This part is the ruler itself: drawing edge, stencil, and the grip that carries a roller.

Datum: middle of the roller's axis, x along it. The paper is 9.55 mm below.

- Roller: wheels 19.1 mm across at x = 36 to 45.2 each side; 4.4 mm hubs ending at 46.5; 2.2 mm pins ending at 48. Between the wheels is a 16 mm drum, with ticks at x = 19.8 to 34.2 to be read from above.
- The roller arrives as one cemented unit, whose 1 mm wheel faces spring a little as the pins snap in. It goes in without tools, turns freely and stays in. Fingertips must reach the wheels.
- Scales of 150 mm and 6 in, next to the paper; work visible beneath.
- Pencil guides for circles, in centimetre and half-inch steps, and for angles every 5 degrees.
- Hand load 20 N, occasionally 100 N.
- Whole ruler within 190 x 65 x 25 mm.
- 200,000 a year; no printing available.

The user must see through it and the roller must snap into it, so it is one injection moulding in clear acrylic.

The 2 mm blade thins to 1 mm at the drawing edge. Its ticks are V-grooves in the underside, which need no printing. Pencil holes are 1.5 mm at the paper and open to 3.4 mm on top, so the upper mould half forms the cones.

A 1.8 mm hood clears the wheels by 0.65 mm. Its underside lies 8.95 mm below the axis, so the wheels stand 0.6 mm proud. The hood's ends step down to 7.5 mm above the axis, which bares 2 mm of wheel for a fingertip and lets the end walls spring.

Pins run in 2.4 mm holes. Ramps lead them up over 0.7 mm barbs, and pads leave the hubs 0.3 mm of end play. A sight line and a raised lens lie over the drum's ticks.

The part in CadQuery (millimetres):

```python
"""Body. Its underside is z = 0; the roller's axis runs along x above the origin, at z = AXLE_Z (8.95 mm)."""

from math import atan, cos, degrees, pi, radians, sin, sqrt, tan
import cadquery as cq

WALL = 2
BLADE_L, EDGE_Y, END_W, CORNER_R = 166, 45, 12.5, 1
NECK_X = 49
BEVEL_W = 4
EDGE_T, COVE_R = 1, 1
RIB_L, RIB_T, RIB_INSET = 19, 1.4, 1
RIB_H, RIB_TIP_H, RIB_BURIED = 4, 0.2, 3.5
INCH = 25.4
SCALE_MM, SCALE_IN = 150, 6
ZERO_X = -SCALE_IN * INCH / 2
CM_ROW, INCH_ROW = 6, INCH / 2  # behind the drawing edge
MM_TICKS = {10: CM_ROW, 5: 3.8, 1: 2}  # every nth tick: its length
INCH_TICKS = {8: INCH_ROW - CM_ROW, 2: 3.3, 1: 2.5}
MIDDLE_LINE_L = 10
TICK_W, TICK_DEPTH = 0.35, 0.15
EDGE_MARGIN = 0.3  # the ticks stop short of the drawing edge and leave it smooth
TICK_SECTION = (0, TICK_DEPTH), (-TICK_W, -TICK_DEPTH), (TICK_W, -TICK_DEPTH)
HOLE_D, HOLE_TOP_D = 1.5, 3.4  # for a pencil's point
LAND = 0.5
PROTRACTOR_Y = 14
SLOT_R0, SLOT_R1, SLOT_FLARE = 8.5, 11, 1.7
DEGREE_STEP, DEGREE_R = 5, 16
DEGREE_TICKS = {10: 4, 5: 2}
RAY_R, RAY_ANGLE = 3, 30
TURN = 60  # travel in one turn: six whole centimetres
WHEEL_D = TURN / pi
WHEEL_X = 36
HUB_D = 4.4
HUB_END = 10.5
PIN_D = 2.2
PIN_L = 1.5
HOOD_R, HOOD_L, HOOD_FILLET = 12, 99, 2
HOOD_WALL, DRAFT, ROOM_FILLET = 1.8, 1.5, 1.2
STEP_X, STEP_FILLET, THUMB_W = 41, 1.5, 15
STEP_H, STEP_DRAFT, RIM_R = 7.5, 5, 0.6  # the step's height is over the axle
LENS_X, LENS_L, LENS_W, LENS_END_R = 18.5, 40, 11, 10
LENS_R, LENS_H, LENS_TAPER = 8.5, 1, 20
PROJECTION = 0.6  # of the treads below the underside
END_PLAY, PIN_PLAY, PAD_W = 0.3, 0.2, 6  # a pad on each end wall takes the hub's thrust
BARB = 0.7
LEAD_IN_W = 3.4
SEAT_FLARE = 1.2  # a countersink outside each seat eases the notch in the springing wall
AXLE_Z = WHEEL_D / 2 - PROJECTION
STEP_Z = AXLE_Z + STEP_H
SEAT_D = PIN_D + PIN_PLAY
SLOPE = tan(radians(DRAFT))
PAD_X = WHEEL_X + HUB_END + END_PLAY / 2 + (AXLE_Z + HUB_D / 2) * SLOPE  # at its foot; it leans in toward the top of the hub
PIN_TIP_X = WHEEL_X + HUB_END + PIN_L


def tick_length(number, lengths):
    return next(length for every, length in lengths.items() if number % every == 0)


def groove(length):
    """An engraved line that runs along +x in an underside at z = 0."""
    return cq.Workplane("YZ").polyline(TICK_SECTION).close().extrude(length)


def trapezoid(width, height, draft):
    """The corners of a trapezoid that stands on the origin, this wide at its foot."""
    top = width / 2 - height * tan(radians(draft))
    return [(-width / 2, 0), (width / 2, 0), (top, height), (-top, height)]


def hood_shape(radius, length, edge_r, end_draft=DRAFT):
    """An inverted U about the roller's axis, this long at its foot, with draft and rounded ends."""
    foot = radius / cos(radians(DRAFT)) + AXLE_Z * SLOPE
    shoulder_y = radius * cos(radians(DRAFT))
    shoulder_z = AXLE_Z + radius * sin(radians(DRAFT))
    ends = (
        cq.Workplane("XZ", origin=(0, 2 * radius, 0))
        .polyline(trapezoid(length, 3 * radius, end_draft))
        .close()
        .extrude(4 * radius)
    )
    return (
        cq.Workplane("YZ", origin=(-length, 0, 0))
        .moveTo(-foot, 0)
        .lineTo(foot, 0)
        .lineTo(shoulder_y, shoulder_z)
        .threePointArc((0, AXLE_Z + radius), (-shoulder_y, shoulder_z))
        .close()
        .extrude(2 * length)
        .intersect(ends)
        .faces("<X or >X")
        .edges("not <Z")
        .fillet(edge_r)
    )


def hood_room():
    """The room for the roller, with the thumb openings and the sight line. In each end wall a ramp leads a pin up over the barb."""
    lean = STEP_Z * SLOPE
    wall_x, thumb_x = HOOD_L / 2 - HOOD_WALL, STEP_X - lean
    barb_x, barb_z = PIN_TIP_X - BARB, AXLE_Z - SEAT_D / 2 - LAND

    opening = (
        cq.Sketch()
        .rect(wall_x - thumb_x, THUMB_W + 2 * lean)
        .vertices()
        .fillet(ROOM_FILLET + lean)
    )
    thumb_opening = (
        cq.Workplane(origin=((wall_x + thumb_x) / 2, 0, 0))
        .placeSketch(opening)
        .extrude(STEP_Z + WALL, taper=DRAFT)
    )

    pad_h = 2 * HOOD_R
    pad = (
        cq.Workplane(origin=(PAD_X + WALL / 2, 0, 0))
        .rect(WALL, PAD_W)
        .workplane(offset=pad_h)
        .rect(WALL + 2 * pad_h * SLOPE, PAD_W + 2 * pad_h * SLOPE)
        .loft()
    )

    ramps = (
        cq.Workplane()
        .rect(2 * (PIN_TIP_X + END_PLAY), LEAD_IN_W)
        .workplane(offset=barb_z)
        .rect(2 * barb_x, SEAT_D)
        .loft()
    )
    notches = (
        cq.Workplane(origin=(0, 0, barb_z))
        .rect(2 * barb_x, SEAT_D)
        .extrude(AXLE_Z - barb_z)
    )

    # sight line, close over the drum
    sight_line = groove(LENS_L).translate((LENS_X - LENS_L / 2, 0, AXLE_Z + HOOD_R - HOOD_WALL))

    return (
        hood_shape(HOOD_R - HOOD_WALL, 2 * wall_x, ROOM_FILLET)
        .union(thumb_opening)
        .union(thumb_opening.mirror("YZ"))
        .cut(pad)
        .cut(pad.mirror("YZ"))
        .union(ramps)
        .union(notches)
        .union(sight_line)
    )


def pin_seat():
    """The hole through the right end wall, with its countersink"""
    start, end, radius = PAD_X - WALL / 2, HOOD_L / 2, SEAT_D / 2
    return (
        cq.Workplane(origin=(0, 0, AXLE_Z))
        .polyline([(start, 0), (end, 0), (end, radius + SEAT_FLARE), (end - SEAT_FLARE, radius), (start, radius)])
        .close()
        .revolve(360, (0, 0, 0), (1, 0, 0))
    )


def hood():
    lens_base = AXLE_Z + HOOD_R - HOOD_WALL
    above_step = cq.Workplane(origin=(0, 0, STEP_Z)).box(
        2 * HOOD_L, 4 * HOOD_R, 2 * HOOD_R, centered=(True, True, False)
    )
    shell = (
        hood_shape(HOOD_R, HOOD_L, HOOD_FILLET)
        .cut(above_step)
        .faces(">Z")
        .edges()
        .fillet(RIM_R)
    )
    step = hood_shape(HOOD_R, 2 * (STEP_X + STEP_Z * tan(radians(STEP_DRAFT))), STEP_FILLET, STEP_DRAFT)

    # magnifying lens
    corner_x = LENS_L / 2 - LENS_END_R + sqrt(LENS_END_R**2 - (LENS_W / 2) ** 2)
    barrel = (
        cq.Workplane("YZ", origin=(-HOOD_L / 2, 0, AXLE_Z + HOOD_R + LENS_H - LENS_R))
        .circle(LENS_R)
        .extrude(HOOD_L)
    )
    lens = (
        cq.Workplane(origin=(LENS_X, 0, lens_base))
        .moveTo(-corner_x, -LENS_W / 2)
        .lineTo(corner_x, -LENS_W / 2)
        .threePointArc((LENS_L / 2, 0), (corner_x, LENS_W / 2))
        .lineTo(-corner_x, LENS_W / 2)
        .threePointArc((-LENS_L / 2, 0), (-corner_x, -LENS_W / 2))
        .close()
        .extrude(2 * HOOD_WALL, taper=LENS_TAPER)
        .intersect(barrel)
    )
    return shell.union(step).union(lens)


def blade():
    tip, neck = cq.Vector(BLADE_L / 2, EDGE_Y - END_W, 0), cq.Vector(NECK_X, HOOD_R, 0)
    plate = (
        cq.Workplane()
        .polyline([(0, 0), (NECK_X, 0), (neck.x, neck.y), (tip.x, tip.y), (tip.x, EDGE_Y), (0, EDGE_Y)])
        .close()
        .extrude(WALL)
        .edges("|Z")
        .edges(">X")
        .fillet(CORNER_R)
        .mirror("YZ", union=True)
    )

    bevel = (  # bevel of the drawing edge
        cq.Workplane("YZ", origin=(-BLADE_L, 0, 0))
        .polyline([(EDGE_Y, EDGE_T), (EDGE_Y, WALL), (EDGE_Y - BEVEL_W, WALL)])
        .close()
        .extrude(2 * BLADE_L)
    )

    cove_x = HOOD_L / 2 - HOOD_FILLET
    cove_mid = COVE_R * (1 - sqrt(0.5))
    cove = (  # blend into the hood
        cq.Workplane("YZ", origin=(-cove_x, 0, 0))
        .moveTo(HOOD_R, WALL)
        .lineTo(HOOD_R + COVE_R, WALL)
        .threePointArc((HOOD_R + cove_mid, WALL + cove_mid), (HOOD_R, WALL + COVE_R))
        .close()
        .extrude(2 * cove_x)
    )

    along = (tip - neck).normalized()  # a fading rib along each flank
    inward = cq.Vector(-along.y, along.x, 0)
    root = cq.Plane(origin=neck + inward * RIB_INSET + cq.Vector(0, 0, WALL), xDir=inward, normal=along)
    rib = (
        cq.Workplane(root)
        .workplane(offset=-RIB_BURIED)
        .polyline(trapezoid(RIB_T, RIB_H, DRAFT))
        .close()
        .workplane(offset=RIB_BURIED + RIB_L)
        .polyline(trapezoid(RIB_T, RIB_TIP_H, DRAFT))
        .close()
        .loft()
    )
    plate = plate.cut(bevel).union(cove).union(rib).union(rib.mirror("YZ"))

    cm_holes = [(ZERO_X + mm, EDGE_Y - CM_ROW) for mm in range(0, SCALE_MM + 1, 10)]
    inch_holes = [(ZERO_X + n * INCH / 2, EDGE_Y - INCH_ROW) for n in range(2 * SCALE_IN + 1)]
    cone = 2 * degrees(atan((HOLE_TOP_D - HOLE_D) / 2 / (WALL - LAND)))
    plate = (
        plate.copyWorkplane(cq.Workplane(origin=(0, 0, WALL)))
        .pushPoints([*cm_holes, *inch_holes, (0, PROTRACTOR_Y)])
        .cskHole(HOLE_D, HOLE_TOP_D, cone)
    )
    # the cove stays clear of the countersink in the protractor's centre
    clearance = cq.Workplane(origin=(0, PROTRACTOR_Y, WALL)).circle(HOLE_TOP_D / 2).extrude(2 * COVE_R)

    inner, outer = SLOT_R0 - SLOT_FLARE, SLOT_R1 + SLOT_FLARE  # protractor slot: a half ring, run on to the hood
    section = [
        (SLOT_R0, 0), (SLOT_R1, 0), (SLOT_R1, LAND), (outer, WALL), (outer, 2 * WALL),
        (inner, 2 * WALL), (inner, WALL), (SLOT_R0, LAND),
    ]
    slot_plane = cq.Workplane("XZ", origin=(0, PROTRACTOR_Y, 0))
    half_ring = slot_plane.polyline(section).close().revolve(180, (0, 0, 0), (0, 1, 0))
    run_on = (
        cq.Workplane("XZ", origin=(0, PROTRACTOR_Y, 0))
        .polyline(section)
        .close()
        .extrude(PROTRACTOR_Y - HOOD_R)
    )
    return plate.cut(clearance).cut(half_ring).cut(run_on).cut(run_on.mirror("YZ"))


def graduations():
    """The lines of the metric scale, the inch scale and the protractor. They lie in the underside, next to the paper."""
    lines = []

    def engrave(x, y, angle, length):
        lines.append(groove(length).val().moved(cq.Location((x, y, 0), (0, 0, 1), angle)))

    edge, cm_row, inch_row = EDGE_Y - EDGE_MARGIN, EDGE_Y - CM_ROW, EDGE_Y - INCH_ROW
    for mm in range(SCALE_MM + 1):
        engrave(ZERO_X + mm, edge, -90, tick_length(mm, MM_TICKS) - EDGE_MARGIN)
    for n in range(16 * SCALE_IN + 1):
        length = INCH_TICKS[2] if n == 8 * SCALE_IN else tick_length(n, INCH_TICKS)  # short over the protractor
        engrave(ZERO_X + n * INCH / 16, cm_row, -90, length)
    engrave(ZERO_X, cm_row, 0, SCALE_IN * INCH)
    engrave(-MIDDLE_LINE_L / 2, inch_row, 0, MIDDLE_LINE_L)
    for x in (ZERO_X, INCH / 2):
        engrave(x, inch_row, 0, (SCALE_IN - 1) * INCH / 2)
    for angle in range(0, 181, DEGREE_STEP):
        x, y = DEGREE_R * cos(radians(angle)), DEGREE_R * sin(radians(angle))
        engrave(x, PROTRACTOR_Y + y, angle + 180, tick_length(angle, DEGREE_TICKS))
    for angle in (0, RAY_ANGLE, 90, 180 - RAY_ANGLE, 180):
        start = RAY_R if angle % 90 else HOLE_D / 2
        x, y = start * cos(radians(angle)), start * sin(radians(angle))
        engrave(x, PROTRACTOR_Y + y, angle, SLOT_R0 - start)
    return cq.Workplane().newObject(lines)


seat = pin_seat()
body = (
    blade()
    .union(hood())
    .cut(hood_room())
    .cut(seat)
    .cut(seat.mirror("YZ"))
    .cut(graduations())
)

result = body
```
